- A compressor stands on two box feet under its horizontal receiver. This part closes the front or the rear end of a foot and lets a truck's fork in. Four per machine, 2,400 a year.
- Datum: the floor, under the receiver's axis, in the middle of the foot's width.
- The receiver is Ø500, with its axis 352 mm above the floor. The part bears against it.
- Two 3 mm side plates, 215 mm over their outsides, are cut to follow this part's profile. A 3 mm sole lies between them on the floor.
- The fork is 140 × 50 mm, passes level through both ends of the foot, and must not touch the receiver.
- Lifting: 440 kg on four of these parts, not evenly; reckon with half on one, 2.2 kN.
- The foot may reach 350 mm from the axis, the edge of the machine's deck.

The fork has to lift on this part, because the receiver must stay untouched. The opening's upper edge is 76 mm above the floor, and the receiver's underside is at 102.

One piece of 3 mm S235 is laser cut and bent once. The opening of 162 × 67 mm leaves the driver 11 mm on each side of the fork and 17 mm in height. A 9 mm strip under it ties both sides together and covers the edge of the sole.

Above the opening stands a flat band 33 mm high. The fork bends it with 2.2 kN × 23 mm = 51 N m, which over 3 × 33² / 6 = 544 mm³ is 93 MPa, two fifths of yield.

The outer face stands 245 mm from the axis. At 110 mm height the plate leans inward by 37° and meets the receiver 186 mm from the axis. There it is within 12° of square to the shell, so it pushes almost along its own plane.

The model, in CadQuery:

```python
"""Foot cap."""

import math
import cadquery as cq

TANK_R = 250
TANK_Z = 352
FOOT_W = 215
FOOT_L = 490
FOOT_H = 110
FOOT_T = 3
FOOT_SEAT = 186
FORK_W, FORK_H, FORK_SILL = 162, 67, 9  # fork pocket


def under_tank(y):
    return TANK_Z - math.sqrt(TANK_R ** 2 - y ** 2)


FOOT_END = [(FOOT_T - FOOT_L / 2, 0), (FOOT_T - FOOT_L / 2, FOOT_H), (-FOOT_SEAT, under_tank(FOOT_SEAT))]


def make_foot_cap():
    foot, bend, seat = FOOT_END
    slope = math.atan2(seat[1] - bend[1], seat[0] - bend[0])

    # outer face of the bent sheet
    outer_foot = (-FOOT_L / 2, 0)
    outer_bend = (-FOOT_L / 2, FOOT_H + FOOT_T * math.tan((math.pi / 2 - slope) / 2))
    outer_seat = (seat[0] - FOOT_T * math.sin(slope), seat[1] + FOOT_T * math.cos(slope))

    pocket = (
        cq.Workplane("XY", origin=(0, -FOOT_L / 2, FORK_SILL))
        .box(FORK_W, FOOT_T, FORK_H, centered=(True, False, False))
    )
    return (
        cq.Workplane("YZ")
        .polyline([foot, bend, seat, outer_seat, outer_bend, outer_foot])
        .close()
        .extrude(FOOT_W / 2, both=True)
        .edges("|X")
        .edges(cq.selectors.NearestToPointSelector((0, *bend)))
        .fillet(FOOT_T)
        .edges("|X")
        .edges(cq.selectors.NearestToPointSelector((0, *outer_bend)))
        .fillet(2 * FOOT_T)
        .cut(pocket)
    )


result = make_foot_cap()
```
